Once per turn, a wafer aligner's spindle has to interrupt a light beam, so that the controller knows its zero angle. The flag is screwed under a rotating flange by two M2 screws, 39.5 mm from the axis and 4 mm to either side of the zero line. A fixed slotted sensor faces the axis: its slot starts 50 mm out and ends at 56, its beam crosses at 53, and the slot is 6 mm high, centred 0.5 mm below the flange. The spindle turns once a second, in a closed housing. 300 flags a year.

A flat plate does all of this without a bend, because the slot lies level with the underside of the flange. In 1 mm stainless sheet it runs through the middle of the slot with 2.5 mm above and below.

The tip reaches 54 mm out. That covers the beam by 1 mm and stays 2 mm short of the slot's end. The blade is 4 mm wide, so it hides the beam for about 4 degrees of each turn, and one of its edges serves as the zero mark. Behind the blade the plate widens to 15 mm for its two screws; its corners stay within 44.1 mm of the axis and pass the sensor by nearly 6.

Plain holes of 2.4 mm are enough, since the zero angle is taught after assembly. Laser cutting suits the outline, and tumbling removes the burr.

The part in FreeCAD (millimetres):

```python
"""Home flag."""

import FreeCAD as App
import Part
from FreeCAD import Vector


def grid(xs, ys):
    return [(x, y) for x in xs for y in ys]


def pair(pitch, middle=0):
    return middle - pitch / 2, middle + pitch / 2


CLEAR = {2: 2.4, 2.5: 2.9, 3: 3.4, 4: 4.5}
SHEET = 1
HOME_FLAG_SCREWS = grid([39.5], pair(8))
HOME_FLAG_R = 54


def upright(shape):
    """The edges through the sheet's thickness."""
    return [e for e in shape.Edges if abs(e.CenterOfMass.z - SHEET / 2) < 1e-3]


x = HOME_FLAG_SCREWS[0][0]
corners = [(x - 4, -7.5), (x + 4, -7.5), (x + 6, -2), (HOME_FLAG_R, -2), (HOME_FLAG_R, 2), (x + 6, 2), (x + 4, 7.5), (x - 4, 7.5)]
outline = Part.makePolygon([Vector(*c, 0) for c in corners + corners[:1]])
flag = Part.Face(outline).extrude(Vector(0, 0, SHEET))

# Corners: 1 mm all round, 0.5 mm at the tip
flag = flag.makeFillet(1, [e for e in upright(flag) if e.CenterOfMass.x < HOME_FLAG_R - 1])
flag = flag.makeFillet(0.5, [e for e in upright(flag) if e.CenterOfMass.x > HOME_FLAG_R - 0.1])

holes = [Part.makeCylinder(CLEAR[2] / 2, SHEET, Vector(*p, 0)) for p in HOME_FLAG_SCREWS]
flag = flag.cut(holes)

result = flag
Part.show(result)
```
